An instrument arm turns on an upright 15 mm shaft. Please design what holds its two sealed bearings, 15 × 32 × 9. Datum: underside of the 6 mm aluminium plate that carries it; z up.

- **Plate:** 40 mm bore; four M4 threads on a 50 mm circle.
- **Shaft:** its collar rests on the upper bearing at z = 50. A 20 mm sleeve bears on the lower bearing's inner ring from below at z = 3. Above, a 68 mm head turns with its underside at z = 54.
- **Bearing spacer:** a ring 29 mm long lies between the outer rings.
- **Steel deck:** top at z = 50, with a 46 mm hole. A rubber ring in it seals on a smooth 40 mm cylinder from z = 46.5 to 52.
- **Load:** a belt pulls 40 N sideways at z = -12.5.

Spilled water and disinfectant can stand on the deck. The bearings must come out for service. 300 a year.

Bearing alignment decides how truly the arm swings, so both seats are one 32 mm bore, turned in a single chucking.

- The lower bearing stands on a lip at z = 3, bored to 27 mm to pass the sleeve. A circlip in a 33.7 mm groove above z = 50 holds the stack and lets it out upward.
- Bearing centres are 38 mm apart. The belt pulls 20 mm below the lower one, which carries 40 × 58 / 38 = 61 N, little for this size.
- The 40 mm neck leaves a 4 mm wall, and 3.15 mm at the groove. It ends at z = 53, above the seal and 1 mm under the turning head.
- Below, a 39.94 mm spigot centres it in the plate. A flange 60 mm across and 6 mm thick takes four M4 screws.

Aluminium 6061 turns quickly and is stiff enough at these loads.

The part in CadQuery (millimetres):

```python
"""Swivel housing. The plate's underside, the brief's datum, lies at z = 44 here."""

import cadquery as cq

DECK = 94
CLEAR = {2.5: 2.9, 3: 3.4, 4: 4.5}  # clearance holes

CHASSIS_Z = 44
CHASSIS_T = 6
CHASSIS_TOP = CHASSIS_Z + CHASSIS_T
NECK_TOP = 97
FLANGE_T = 6
BEARING_FLOOR = 47
SWIVEL_BEARING = (15, 32, 9)
SWIVEL_GROOVE = 33.7
CLIP_SLOT = 1.3
NECK_WALL = 4
FLANGE_RIM = 10


def neck_d(bearing):
    return bearing[1] + 2 * NECK_WALL


bearing = SWIVEL_BEARING
groove = SWIVEL_GROOVE

bore, neck = bearing[1] / 2, neck_d(bearing) / 2
spigot = neck - 0.03
flange = neck + FLANGE_RIM
flange_top = CHASSIS_TOP + FLANGE_T

# The half section: (radius, z) corners, chamfers included
housing = (
    cq.Workplane("XZ")
    .polyline([
        (bore - 2.5, CHASSIS_Z),
        (spigot - 0.5, CHASSIS_Z), (spigot, CHASSIS_Z + 0.5),
        (spigot, CHASSIS_TOP),
        (flange - 0.3, CHASSIS_TOP), (flange, CHASSIS_TOP + 0.3),
        (flange, flange_top - 0.3), (flange - 0.3, flange_top),
        (neck, flange_top),
        (neck, NECK_TOP - 0.8), (neck - 0.8, NECK_TOP),
        (bore + 0.3, NECK_TOP), (bore, NECK_TOP - 0.3),
        (bore, BEARING_FLOOR),
        (bore - 2.5, BEARING_FLOOR),
    ])
    .close()
    .revolve(360, (0, 0, 0), (0, 1, 0))
)

clip_slot = cq.Workplane("XY", origin=(0, 0, DECK)).circle(groove / 2).extrude(CLIP_SLOT)

flange_screws = (
    cq.Workplane("XY", origin=(0, 0, flange_top))
    .polarArray((neck_d(bearing) + FLANGE_RIM) / 2, 45, 360, 4)
    .circle(CLEAR[4] / 2)
    .extrude(-FLANGE_T)
)

result = housing.cut(clip_slot).cut(flange_screws)
```
